Needed: 3,200 tyres a year for a small robot that drives on grass, gravel and tarmac, and turns by skidding its wheels sideways. The rim has two bead seats of 72 mm diameter, each 5 mm wide, whose outer ends are 26 mm from the wheel's middle plane, against lips of 76 mm diameter. A foam ring inside carries the load, up to 45 N, so there is no air pressure. The torque reaches 1.77 N m, and a skid pushes sideways with up to 43 N. The robot's floor is 24 mm below the axle and needs at least 30 mm of air under it; its side wall, with screw heads, is 40 mm inboard of the middle plane, and the next axle is 184 mm away.

Skidding sideways on tarmac wears a tyre, and grass asks for edges that bite. I choose natural rubber, which is tough and grips well, pressed in a mould.

At 128 mm diameter the floor gets 40 mm of air, and two tyres on neighbouring axles stay 56 mm apart. The tyre is about 68 mm wide, which leaves 6 mm to the screw heads. The carcass is only 2.4 mm thick, so that it can follow the foam.

The tread has 24 pitches of seven blocks, 2 mm high: a chevron in the middle, two blocks on each side, and a bar over each shoulder that fades into the sidewall.

The beads are moulded 0.4 mm under the seat's radius, so they lie tight while the glue sets. At stall the glue carries 1.77 N m / 36 mm = 49 N on some 2,260 mm², which is very little. The hollow shape needs a loose core, off which the finished tyre is stretched.

The part in CadQuery (millimetres):

```python
"""Tyre."""

import math
import cadquery as cq

TYRE_D, TYRE_W = 128, 70  # the width is that of the shoulders before their bars run out
TYRE_WALL = 2.4
CROWN_R, SHOULDER_R = 130, 8  # across the tread, over the blocks
SIDEWALL_R = 8  # where the sidewall rolls in to the rim
BLOCK_H, PITCHES = 2, 24
TREAD_CHEVRON = [(-5, 3.2), (2.3, 3.2), (5, 0), (2.3, -3.2), (-5, -3.2), (-3.2, 0)]  # along and across the tread
TREAD_BLOCKS = [
    [(-8, 9.5), (-3.5, 7.2), (2.5, 7.2), (2.2, 12), (0.3, 15.5), (-8.3, 12)],
    [(-11, 16.5), (-3.7, 19.5), (-6, 24.5), (-11.8, 22.3), (-12.3, 19.3)],
]
SHOULDER_BAR, SHOULDER_BAR_FROM, SHOULDER_BAR_DOWN = (-2.5, 3.5), 25.5, 10.5  # between these angles, from the middle, under the crown
SHOULDER_BAR_FADE, SHOULDER_BAR_END = 15, 0.3  # degrees at which it runs out into the sidewall, and the step left there
RIM_D = 76
RIM_W = 57
LIP_T = 2.5
BEAD_R, BEAD_W, BEAD_TOE_R = 36, 5, 38.5
BEAD_STRETCH = 0.4  # the bead is moulded this much under its seat, so that it lies tight for the glue
ROOT_R = 0.6


def polar(radius, angle):
    return cq.Vector(radius * math.cos(math.radians(angle)), radius * math.sin(math.radians(angle)), 0)


def tan(angle):
    return math.tan(math.radians(angle))


def shoulder_centre():
    z = TYRE_W / 2 - SHOULDER_R
    return cq.Vector(TYRE_D / 2 - CROWN_R + math.sqrt((CROWN_R - SHOULDER_R) ** 2 - z**2), z)


def sidewall_centre():
    z = TYRE_W / 2 - BLOCK_H - SIDEWALL_R
    return cq.Vector(RIM_D / 2 + math.sqrt(SIDEWALL_R**2 - (RIM_W / 2 - LIP_T - z) ** 2), z)


def bead_heel():
    """Where the inside of the sidewall meets the bead."""
    return sidewall_centre() - cq.Vector(SIDEWALL_R - TYRE_WALL, 0)


def tyre_body(depth):
    """All that lies `depth` under the tops of the blocks, from the axis out: crown, shoulders and sidewalls."""
    centre, crown = shoulder_centre(), cq.Vector(TYRE_D / 2 - CROWN_R, 0)
    out = (centre - crown).normalized()
    blend = crown + out * (CROWN_R - depth)
    shoulder = centre + (out + cq.Vector(0, 1)).normalized() * (SHOULDER_R - depth)
    widest = centre + cq.Vector(0, SHOULDER_R - depth)
    roll, roll_r = sidewall_centre(), SIDEWALL_R + BLOCK_H - depth
    sidewall = roll + cq.Vector(-1, 1).normalized() * roll_r
    return (
        cq.Workplane("XZ")
        .moveTo(0, -roll.y)
        .lineTo(roll.x - roll_r, -roll.y)
        .threePointArc((sidewall.x, -sidewall.y), (roll.x, -widest.y))
        .lineTo(widest.x, -widest.y)
        .threePointArc((shoulder.x, -shoulder.y), (blend.x, -blend.y))
        .threePointArc((TYRE_D / 2 - depth, 0), (blend.x, blend.y))
        .threePointArc((shoulder.x, shoulder.y), (widest.x, widest.y))
        .lineTo(roll.x, widest.y)
        .threePointArc((sidewall.x, sidewall.y), (roll.x - roll_r, roll.y))
        .lineTo(0, roll.y)
        .close()
        .revolve(360, (0, 0), (0, 1))
    )


def beads():
    top, bore = RIM_W / 2 - LIP_T, BEAD_R - BEAD_STRETCH
    heel = bead_heel()
    section = (
        cq.Sketch()
        .polygon([
            (bore, top - BEAD_W),
            (BEAD_TOE_R, top - BEAD_W),
            (heel.x, heel.y),
            (RIM_D / 2 + 1, top),
            (bore, top),
            (bore, top - BEAD_W),
        ])
        .vertices("<X")
        .fillet(ROOT_R)
    )
    return cq.Workplane("XZ").placeSketch(section).revolve(360, (0, 0), (0, 1)).mirror("XY", union=True)


def tread_pitch():
    """The seven blocks of one pitch and its shoulder bars, rooted in the carcass."""
    root = BLOCK_H + TYRE_WALL / 2
    end, side = TYRE_D / 2 - SHOULDER_BAR_DOWN, TYRE_W / 2 - BLOCK_H + SHOULDER_BAR_END
    blocks = (
        cq.Workplane("XZ")
        .polyline([
            (end, SHOULDER_BAR_FROM),
            (TYRE_D, SHOULDER_BAR_FROM),
            (TYRE_D, side + (TYRE_D - end) * tan(SHOULDER_BAR_FADE)),
            (end, side),
        ])
        .close()
        .revolve(SHOULDER_BAR[1] - SHOULDER_BAR[0], (0, 0), (0, 1))
        .rotate((0, 0, 0), (0, 0, 1), SHOULDER_BAR[0])
        .mirror("XY", union=True)
    )
    outlines = [TREAD_CHEVRON, *TREAD_BLOCKS, *[[(u, -w) for u, w in block[::-1]] for block in TREAD_BLOCKS]]
    for outline in outlines:
        middle = sum(u for u, w in outline) / len(outline)
        facing = math.degrees(middle / (TYRE_D / 2))
        plane = cq.Plane(origin=polar(TYRE_D / 2 + 1, facing), xDir=polar(1, facing + 90), normal=polar(1, facing))
        blocks = blocks.union(
            cq.Workplane(plane).polyline([(u - middle, w) for u, w in outline]).close().extrude(-SHOULDER_R)
        )
    # the seams of the revolved bodies are turned away from the blocks
    return (
        blocks
        .intersect(tyre_body(0).rotate((0, 0, 0), (0, 0, 1), 180))
        .cut(tyre_body(root).rotate((0, 0, 0), (0, 0, 1), 180))
    )


def make_tyre():
    pitch = tread_pitch().val()
    tread = cq.Workplane().newObject([
        pitch.rotate(cq.Vector(0, 0, 0), cq.Vector(0, 0, 1), (k + 0.5) * 360 / PITCHES) for k in range(PITCHES)
    ])
    return tyre_body(BLOCK_H).cut(tyre_body(BLOCK_H + TYRE_WALL)).union(beads()).union(tread)


result = make_tyre()
```
